- Third upright in the ladder frame of a forklift mast's innermost section. It shares the sideways racking with the two rails.
- Datum: underside of the lowest cross-tie, on the mast's middle plane, at the ties' front faces.
- Ties stand at heights 0 to 127, 820 to 947, 1,845 to 1,972 and 2,536 to 2,600 mm. A top plate lies on the last one.
- Each rail has a second moment of area of 1.08 million mm4 against sideways bending.
- Load: a sideways shear of 25 kN between carriage pads 915 mm apart, anywhere along the section.
- The carriage passes in front. Keep within 90 mm of the ties and 290 mm of the middle plane.
- Ties and plate are weldable steel.
- Make 60 a year.

The post helps only if it is stiff sideways, so I lay a flat bar of 101.6 x 19.05 mm with its wide face against the ties. Its second moment is 19.05 x 101.6^3 / 12 = 1.66 million mm4, more than one rail has. Turned edge-on, the same bar would have about 1/28 of that.

By stiffness it takes 1.66 / (1.66 + 2 x 1.08) = 43 % of the shear, or 10.8 kN. In the longest open panel, 898 mm, that bends it with 10.8 x 0.449 = 4.8 kN m, about 150 MPa. S355 carries this and welds to the ties.

The bar is 2,600 mm long, from the underside of the lowest tie to the top plate, and is welded to all of them. It stands only 19 mm in front of the ties. It is sawn to length and deburred, and has no holes.

The model, in FreeCAD:

```python
"""Centre post, upright along z from the underside of the lowest tie.

x = 0 is the middle of its thickness; the ties' front faces lie at x = +9.5.
"""

import FreeCAD as App
import Part
from FreeCAD import Vector

T19 = 19.05
T25 = 25.4
T102 = 101.6
EDGE_BREAK = 0.4
MAST_TOP = 2865
INNER_TIE_Z = (240, 1060, 2085)

w = T19
h = T102
length = MAST_TOP - T25 - INNER_TIE_Z[0]

piece = Part.makeBox(w, h, length, Vector(-w / 2, -h / 2, 0))

# The outlines of the sawn ends
edges = [e for e in piece.Edges if abs(e.CenterOfMass.z - length / 2) > 1]
piece = piece.makeChamfer(EDGE_BREAK, edges)

result = piece
Part.show(result)
```
